The pictures from a robot deep in a shaft go up by radio. This part holds the radio's disc above the robot's deck.

- Disc: 175 mm across, 0.35 kg, with an M8 stud 12 mm long in the middle of its underside.
- Deck: steel plate 8 mm thick, with a 9 mm hole that can be reached from below.
- A lamp's arm with its cable crosses under the disc, up to 240 mm above the deck. The disc must clear it.
- During rigging a hand may push the top sideways with 200 N.
- Wet, with cement dust; the disc is exchanged on site.
- Ten a year.

Everything here sits on one axis, so the mast is a round bar: 22 mm stainless steel 304, faced, chamfered and tapped M8 at both ends, with two flats for a spanner. It is left bare, so there is no paint to chip round the threads.

Wet cement dust is strongly alkaline and eats bare aluminium, threads included, so the bar is stainless steel. It yields at about 200 MPa, well above the 54 MPa worked out below, and weighs 0.75 kg, against 0.26 kg in aluminium. The disc's stud goes in with grease, as stainless threads can seize.

A plain round bar gives a spanner no hold: it turns with the foot screw while that is tightened, and can come loose from it when the disc is unscrewed. So the mast has two flats, 19 mm apart and 12 mm high, starting 10 mm below the top, and a 19 mm spanner holds it for both jobs.

At 255 mm long it carries the disc 15 mm above the lamp's cable. A push of 200 N at the top gives 51 N m at the foot, and 51 000 / 1045 mm³ = 49 MPa. With the flats at the foot it is 51 000 / 950 mm³ = 54 MPa, still far below what the steel bears. The screw at the foot then sees about 51 / 0.010 = 5.1 kN, which an M8 carries.

The threads are 18 mm deep. That takes the disc's whole 12 mm stud, and at the foot an M8 x 20 screw through the deck still has 12 mm of grip, one and a half diameters, which is more than stainless steel needs. Both threads are alike, and the flats give a spanner its hold near the top or near the foot, so the mast works either way up.

CAD program (CadQuery, mm):

```python
"""Mast."""

from math import radians, tan
import cadquery as cq

PITCH = {3: 0.5, 4: 0.7, 5: 0.8, 6: 1, 8: 1.25, 10: 1.5, 12: 1.75, 16: 2, 20: 2.5, 80: 4}
MAST_D = 22  # stainless steel 304, left bare
MAST_H = 255
MAST_THREAD = 18
MAST_FLATS = (19, 12, 10)  # for a spanner: distance apart, height, and start below the top


def blind_thread(size, depth):
    """Cutter for a tapped hole up from the origin, drilled three pitches deeper."""
    core, drilled = (size - PITCH[size]) / 2, depth + 3 * PITCH[size]
    return (
        cq.Workplane("XZ")
        .polyline([
            (0, 0),
            (size / 2, 0),
            (size / 2, depth),
            (core, depth),
            (core, drilled),
            (0, drilled + core / tan(radians(59))),
        ])
        .close()
        .revolve(360, (0, 0), (0, 1))
    )


def make_mast():
    mast = (
        cq.Workplane("XY")
        .circle(MAST_D / 2)
        .extrude(MAST_H)
        .faces("<Z or >Z")
        .edges()
        .chamfer(1)
    )

    thread = blind_thread(8, MAST_THREAD)
    mast = mast.cut(thread).cut(thread.mirror("XY").translate((0, 0, MAST_H)))

    across, height, below = MAST_FLATS
    flats = (
        cq.Workplane("XY", origin=(0, 0, MAST_H - below - height))
        .rarray(across + MAST_D, 1, 2, 1)
        .rect(MAST_D, MAST_D)
        .extrude(height)
    )
    return mast.cut(flats)


result = make_mast()
```
